Eighteen control terminal blocks stand in a row on the front of a circuit breaker's hood, and this part carries them. Datum: x rearward from the blocks' back, y from the middle, z up from their underside.
- Blocks: 10 wide, filling y -90 to 90, backs flat up to z 22.7. On top each has a ridge at z 27, from 7.7 to 11 in front of its back, and a dip to z 25.8 before it. They clip on without tools.
- Two brass strips, 6.3 x 0.8, run rearward from each block at z 3.8 and 12.5, 1.65 off its middle toward +y.
- Hood: a wall from x 6.05, leaning back 0.5°, with an opening to y ±91 that is open below. Tapping screws 2.9 at y ±98, z 6.
- Wires are soldered to the strips at x 9.5 and 14.5 and hang down; the blocks at y 5 and 85 are spare and have none. A pull on them must not reach the solder; cable ties are 2.5 wide.
- 220 V DC, indoors; flame-retardant. 4,000 a year.

Eighteen clips, 36 slots and a wire anchorage in one piece call for injection moulding. Polycarbonate V0 is tough enough for the clips and meets the fire demand.

- Each block gets a sprung catch 8 wide and 1.6 thick, reaching 14.5 forward. Its bead hangs to z 26, so the ridge lifts it by 1 mm. At 13 mm from the root that strains it by about 1.4 %, which polycarbonate stands.
- A window behind each catch lets the mould's core form the bead's rear flank without a slide.
- The strips pass through slots of 6.7 x 1.1.
- Below the back hangs a comb with 17 teeth. Sixteen have a 4 mm neck for a tie and a 7 mm head that keeps it on. The plain one takes the gate.
- The back leans with the hood, so it lies flat, and is cored to walls of 1.6.
- The screw heads are sunk 3 deep in the two ears.

The model, in build123d:

```python
"""Terminal bracket. Its lower front edge is the origin; its back leans with the hood. The wires are tied to its comb, which takes their pull off the solder."""

from math import atan2, cos, degrees, dist, radians, sin, tan
from build123d import *

def polar(radius, angle, about=(0, 0)):
    return (about[0] + radius * cos(radians(angle)), about[1] + radius * sin(radians(angle)))


def heading(a, b):
    return degrees(atan2(b[1] - a[1], b[0] - a[0]))


def swung(point, angle, about=(0, 0)):
    return polar(dist(about, point), heading(about, point) + angle, about)


def plus(a, b):
    return (a[0] + b[0], a[1] + b[1])


sides = (-1, 1)  # right, left
draft_angle = 0.5  # on all mouldings
shut_off_angle = 3  # where the halves of a mould slide shut on each other
core_radius = 0.5  # at the floor of moulded pockets
slip = 0.2  # play of moulded and cut fits
pole_pitch = 70
half_width = 1.5 * pole_pitch
case_top = 231
hood_front = 5.6
row_z, block_pitch, block_count = 282, 10, 18
row_half = block_pitch * block_count / 2
blocks_y = [block_pitch * (k + 0.5) - row_half for k in range(block_count)]
wire_mouths = ((-64, 12.4), (-38.8, 21.1))
wire_slant = -25
block_pocket, strip_width, strip_thickness, strip_start = 6.5, 6.3, 0.8, (3, -2)
strip_knees = [plus(mouth, swung((16, strip_start[1]), wire_slant)) for mouth in wire_mouths]
strip_offset = (block_pitch + strip_width) / 2 - block_pocket  # from the middle of its block
bracket_height, bracket_step, bracket_ear = 33.2, 17, 12.5
bracket_halves, bracket_wall, bracket_floor, bracket_sink = (row_half + 2, row_half + 4, half_width - 2.5), 1.6, 2.2, (3.2, 6, 3)
catch_reach, catch_bead, catch_z = 14.5, 11.6, (26, 27, 28.2)  # bead, underside and top of its tip
catch_width, catch_thickness = block_pitch - 2, 1.6
catch_sill = catch_z[0] - catch_bead * tan(radians(shut_off_angle))  # of the window under a catch
bracket_screws = [(s * 98, row_z + 6) for s in sides]
tie_neck = (4, 5)
tie_head = (7, 2.5)
bracket_back, tooth_root = hood_front + (row_z - case_top) * tan(radians(draft_angle)), -7  # of the terminal bracket's comb
comb_gate = (blocks_y[9] + strip_offset, tooth_root - tie_neck[1] - tie_head[1])  # on a plain tooth under a spare block


def outline(*corners):
    """A polygon of corners (u, v), or (u, v, radius) where they are round."""
    points = [c[:2] for c in corners]
    if sum(a[0] * b[1] - a[1] * b[0] for a, b in zip(points, points[1:] + points[:1])) < 0:
        points.reverse()
    with BuildSketch() as shape:
        Polygon(*points, align=None)
        for u, v, radius in (c for c in corners if len(c) == 3):
            fillet(shape.vertices().sort_by_distance((u, v, 0))[0], radius)
    return shape.sketch


def panel(u0, u1, v0, v1, radius=0):
    return panes(abs(u1 - u0), abs(v1 - v0), ((u0 + u1) / 2, (v0 + v1) / 2), radius=radius)


def panes(width, length, *centres, radius=0):
    with BuildSketch() as shape:
        with Locations(*(centres or [(0, 0)])):
            if radius:
                RectangleRounded(width, length, radius)
            else:
                Rectangle(width, length)
    return shape.sketch


def columns(places, width, v0, v1, radius=0):
    """Rectangles of one width, from v0 to v1, about each of the places along u."""
    return panes(width, v1 - v0, *[(u, (v0 + v1) / 2) for u in places], radius=radius)


def tie_teeth(places, root):
    """Teeth that point toward -v from that level. A cable tie goes round the neck, and the head keeps it on."""
    with BuildSketch() as shape:
        add(columns(places, tie_neck[0], root - tie_neck[1], root))
        add(columns(places, tie_head[0], root - tie_neck[1] - tie_head[1], root - tie_neck[1], 1))
    return shape.sketch


def both(y):
    return (-y, y)


def discs(d, *centres):
    with BuildSketch() as shape:
        with Locations(*(centres or [(0, 0)])):
            Circle(d / 2)
    return shape.sketch


def prism(sketch, plane, start, end):
    """The sketch on that plane, extruded from start to end along its normal: a solid for each of its faces."""
    return [Solid.extrude(face, plane.z_dir * (end - start)) for face in (plane.offset(start) * sketch).faces()]


def drafted(sketch, plane, start, end, angle=draft_angle):
    """The same, narrowing toward its end by the draft."""
    neutral = Plane(plane.offset(start).origin, z_dir=plane.z_dir * (end - start))
    return [solid.draft(solid.faces().filter_by(plane, reverse=True), neutral, angle) for solid in prism(sketch, plane, start, end)]


def cored(sketch, plane, start, end, radius=core_radius):
    """The steel of a moulded pocket: drafted, and rounded where the walls meet the floor."""
    way = Axis(plane.origin, plane.z_dir * (end - start))
    return [solid.fillet(radius, solid.faces().sort_by(way)[-1].edges()) for solid in drafted(sketch, plane, start, end)]


FRONT = Plane.YZ
SIDE = Plane.XZ
CUT = Mode.SUBTRACT


def catch_windows():
    """The room under each catch, which is open to the back."""
    low, roof = catch_z[0], bracket_height - catch_thickness
    room = outline((-catch_bead, low), (0, catch_sill), (2 * hood_front, catch_sill - 0.1), (2 * hood_front, roof + 0.1), (0, roof), (-catch_bead, roof - (bracket_height - catch_z[2]) * catch_bead / catch_reach))
    root = panes(catch_width + slip, 3 * bracket_height)
    flanks = drafted(root, FRONT, 0, -catch_reach, shut_off_angle)[0] + drafted(root, FRONT, 0, 2 * hood_front, -draft_angle)[0]
    blade = prism(room, SIDE, -block_pitch, block_pitch)[0] & flanks
    return [Pos(0, y, 0) * blade for y in blocks_y]


def comb_room(depth):
    """The room in front of the terminal bracket's comb, down to that depth. Its roof and flanks lean for the shut-off."""
    return drafted(panel(*both(row_half + 0.5), -depth, 0.5), FRONT, 0, bracket_back, shut_off_angle)


foot, head = bracket_back, bracket_back + bracket_height * tan(radians(draft_angle))
(bead, under, tip), (row, step, ear), (hole, sink, sink_depth), wall = catch_z, bracket_halves, bracket_sink, bracket_wall
wedge = ((0, under), (0, bracket_height), (-catch_reach, tip), (-catch_reach, under))
strips_y, screws = [y + strip_offset for y in blocks_y], [(y, z - row_z) for y, z in bracket_screws]
with BuildSketch() as face:
    add(panel(*both(row), 0, bracket_height))
    add(panel(*both(step), 0, bracket_step))
    add(panel(*both(ear), 0, bracket_ear, 2))
with BuildSketch() as cells:
    add(panel(*both(row - wall), wall, catch_sill - wall))
    add(panel(*both(step - wall), wall, bracket_step - wall))
    add(columns([y + block_pitch / 2 for y in strips_y[:-1]], wall, 0, bracket_height), mode=CUT)
    fillet(cells.vertices(), 0.8)
with BuildSketch() as comb:
    add(panel(*both(row_half), tooth_root, wall - slip, 1))
    add(tie_teeth(strips_y[:-1], tooth_root))
    add(columns([comb_gate[0]], block_pitch - 1, comb_gate[1], tooth_root))
    fillet(comb.vertices().filter_by_position(Axis.Y, tooth_root - slip, tooth_root + slip).sort_by(Axis.X)[1:-1], wall / 2)
with BuildPart() as bracket:
    extrude(SIDE * outline((0, 0), (foot, 0), (head, bracket_height), (0, bracket_height)), half_width, both=True)
    add(drafted(face.sketch, FRONT, 0, head + 1), mode=Mode.INTERSECT)
    # A cheek at each end, and a sprung catch with its bead for each block
    catch = outline(*wedge, (0.5 - catch_reach, bead, 0.5), (-catch_bead, bead), (-catch_bead, under))
    cheek = outline(*wedge[:3], (-catch_reach, under + 0.15))
    for shape, width, taper, places in ((cheek, wall, draft_angle, both(row - wall / 2)), (catch, catch_width, shut_off_angle, blocks_y)):
        with Locations(*[(0, y) for y in places]):
            add(prism(shape, SIDE, -width, width)[0] & drafted(panes(width, 3 * bracket_height), FRONT, 0, -catch_reach, taper)[0])
    # Windows, coring, comb, slots for the strips and sunk screws
    add(catch_windows() + cored(cells.sketch, FRONT, head, bracket_floor) + comb_room(wall), mode=CUT)
    add(drafted(comb.sketch, FRONT, foot, foot + wall))
    fillet(bracket.edges().filter_by(Axis.Y).sort_by_distance((foot, 0, 0))[0], wall / 2)
    extrude(FRONT * panes(strip_width + 2 * slip, strip_thickness + 0.3, *[(y, v) for y in strips_y for _, v in strip_knees]), sink_depth, mode=CUT)
    extrude(FRONT * discs(hole, *screws), head, mode=CUT)
    extrude(FRONT * discs(sink, *screws), sink_depth, mode=CUT)

result = bracket.part
```
